Joining a stranded 12 AWG motor lead to a 1.1 mm winding wire is this part's job, at 30 A lasting and 50 A peak. Lead and wire arrive parallel, 4.0 mm apart, and are soldered; the joint then lies in epoxy in a flooded motor, where water must not creep on between the lead's strands. Neighbouring leads are 7.8 mm apart, the pocket around the joint is 0.8 mm deep, and 9,000 are needed a year.

Copper solders readily and adds almost no resistance over 4 mm. At 9,000 a year a small die with two stations pays: it pierces both holes, then blanks the outline, and tumbling takes off the burr.

The sheet is 0.8 mm, to lie flush in its pocket. The lead's hole is 2.6 mm, open right through, so that the strands can be cut flush and soaked with solder from the end; this closes the path for water. The wire's hole is 1.2 mm, which leaves 0.05 mm round the bare wire.

A 5.2 mm head leaves 1.3 mm of copper round the lead, or 2.1 mm² across both sides: 14 A/mm² at 30 A, over a very short path. Between neighbouring heads 2.6 mm remain for insulation, and 1.1 mm where the middle lug's tip passes its neighbour. The tip narrows to 3 mm, with 0.9 mm round its hole, still more than the sheet's thickness for the punch.

The model, in CadQuery:

```python
"""Solder lug. The lead's end is cut flush with it and soaked with solder, which stops water that creeps between the strands."""

import math
import cadquery as cq

SLOTS = 12
SLOT_PITCH = 360 / SLOTS
LEAD_CIRCLE = 36
LEAD_STEP = 25
LEADS_TURN = 105
WINDING, KEY_TOOTH = "AabBCcaABbcC", 2  # small letters are wound the other way round
TURNS, TURN_PITCH, FIRST_TURN, COIL_W = 7, 1.18, 11.1, 4.7  # to the wire's centre
PHASES = {  # teeth in the order of winding, the crossover's way round and station, the lead's place in the row
    "U": ((1, 0, 6, 7), -1, 12.1, -1),
    "V": ((2, 3, 8, 9), 1, 14.9, 0),
    "W": ((4, 5, 11, 10), 1, 13.5, 1),
}
LINK_T = 0.8
SOLDER_HOLE_D = 1.2
LUG_D = 5.2
LUG_TIP_D = 3
LUG_HOLE_D = 2.6


def polar(r, degrees, z=0):
    angle = math.radians(degrees)
    return cq.Vector(r * math.cos(angle), r * math.sin(angle), z)


def lead_turn(place):
    return LEADS_TURN + place * LEAD_STEP


def lead_spots(z=0):
    """Where the leads of U, V and W run through the base."""
    return [polar(LEAD_CIRCLE / 2, lead_turn(place), z) for *_, place in PHASES.values()]


def coil_legs(tooth, inward):
    """Where the wire runs through the two slots beside a tooth, in the order of winding: forward, back, forward..."""
    side = -1 if WINDING[tooth].isupper() else 1
    layers = [FIRST_TURN + turn * TURN_PITCH for turn in range(TURNS)]
    azimuth = 90 + (tooth - KEY_TOOTH) * SLOT_PITCH
    return [
        polar(out, azimuth) + polar(s * COIL_W / 2, azimuth + 90)
        for out in layers[::-1 if inward else 1]
        for s in (side, -side)
    ]


def start_leg(phase):
    return coil_legs(PHASES[phase][0][0], inward=True)[0]


def lug_length():
    """From a lead to its winding's tail; the outer two tails come straight down."""
    return (start_leg("U") - lead_spots()[0]).Length


def lug_outline(play=0):
    """Two round ends and their common tangents."""
    slant = math.degrees(math.acos((LUG_D - LUG_TIP_D) / 2 / lug_length()))
    head, tip, far = LUG_D / 2 + play, LUG_TIP_D / 2 + play, cq.Vector(lug_length(), 0, 0)
    start, tip_start = polar(head, slant), far + polar(tip, -slant)
    return (
        cq.Workplane("XY")
        .moveTo(start.x, start.y)
        .threePointArc(polar(head, 180), polar(head, -slant))
        .lineTo(tip_start.x, tip_start.y)
        .threePointArc(far + polar(tip, 0), far + polar(tip, slant))
        .close()
    )


lug = (
    lug_outline()
    .moveTo(0, 0)
    .circle(LUG_HOLE_D / 2)
    .moveTo(lug_length(), 0)
    .circle(SOLDER_HOLE_D / 2)
    .extrude(LINK_T)
)

result = lug
```
